- Carries the dead end of a cold copper header to a support plate in the cabinet's side. The plate must not get cold, because water dripping from it would miss the drip pan.
- Datum: floor of a blind rubber grommet in the plate. All distances run from there toward the header.
- Grommet: 78 mm bore, 13 mm deep. The plate lies 7.5 to 9 mm from the datum.
- Header's end cap: a cylinder 72.1 mm outside, from 74 to 107 mm. Its dome reaches back to 53.5 mm.
- Foam with a 92 mm bore goes round the outside later.
- Load: about 100 N downward at the grommet, half of a filled header with its valves.
- Header at 7 °C, room at 27 °C. The joint to the cap is never undone.
- 1,200 a year.

The header could simply run on into the plate, but copper would take the cold with it. PVC conducts about 0.16 W/m·K. Over the 66 mm between cap and plate, a section of 910 mm² and 20 K pass only 0.04 W.

The tube is 80 mm outside, so the 78 mm grommet grips it by 1 mm all round. Its 72.4 mm bore slides over the end cap with 0.15 mm of room for glue. At 107 mm long it reaches from the grommet's floor to the far end of the cap's cylinder, which gives 33 mm of glued length. The dome stands free inside.

Strength is no issue: 100 N at 66 mm on a section modulus of 16,500 mm³ is 0.4 MPa. The glue is the weaker point, since PVC and copper shrink differently in the cold, so the joint should be tested through some cooling cycles.

The tube is sawn to length and has no other features.

The model, in FreeCAD:

```python
"""End tube. Plastic, so that it carries the header's end into the support plate and no cold with it."""

import FreeCAD as App
import Part
from FreeCAD import Vector

HEADER_END = 425
END_CUP = 33
END_TUBE, END_TUBE_BORE, END_TUBE_X = 80, 72.4, 499

d = END_TUBE
bore = END_TUBE_BORE
end = END_TUBE_X - HEADER_END + END_CUP

result = Part.makeCylinder(d / 2, end).cut(Part.makeCylinder(bore / 2, end))
Part.show(result)
```
